- Seals and grips a round encoder lead where it passes through the wall of a motor's cover.
- Lead: 5.2 mm across, threaded through before assembly.
- Datum: the wall's outer face. From there a round seat goes in, 8.5 mm across and 4 mm deep, then a 7 mm hole through to the inside at 7.4 mm.
- A flat metal plate with a 6 mm hole is screwed down onto the outer face and closes the seat.
- Duty: dust, handling tugs on the lead, about 80 °C. 10,000 a year.

The plate closes flat on the wall, so the squeeze has to be moulded into the bush. Its head is 8.5 mm across and 4.6 mm long for a seat of 4 mm. Screwing the plate down shortens it by 0.6 mm. Rubber hardly changes in volume, and the seat stops it from spreading outwards, so it closes on the lead.

The bore is 5.2 mm, the lead's own size, which lets the bush slide along before it is clamped. A 7 mm neck, 4 mm long, lines the hole and comes 0.6 mm out of the inner face, so the lead never rubs on the wall's inner edge.

NBR suits the heat and some grease. The shape is plain and round, so it is compression moulded, parted square to its axis.

The model, in CadQuery:

```python
"""Signal bush. As moulded: its head is 15% longer than its seat, and its neck lines the hole in the wall.

z = 0 is the seat's floor, 4 mm in from the wall's outer face, and Z points out of the cover.
"""

import cadquery as cq

COVER_WALL = 2.5
OUTLET_OUT = 4.5
SIGNAL_D = 5.2
SIGNAL_BUSH_D, SIGNAL_SEAT_L, SIGNAL_HOLE = 8.5, 4, 7
OUTLET_THROUGH = OUTLET_OUT + COVER_WALL + 1

result = (
    cq.Workplane("XY")
    .circle(SIGNAL_BUSH_D / 2)
    .extrude(1.15 * SIGNAL_SEAT_L)
    .faces("<Z")
    .workplane()
    .circle(SIGNAL_HOLE / 2)
    .extrude(OUTLET_THROUGH - SIGNAL_SEAT_L)
    .faces(">Z")
    .workplane()
    .hole(SIGNAL_D)
)
```
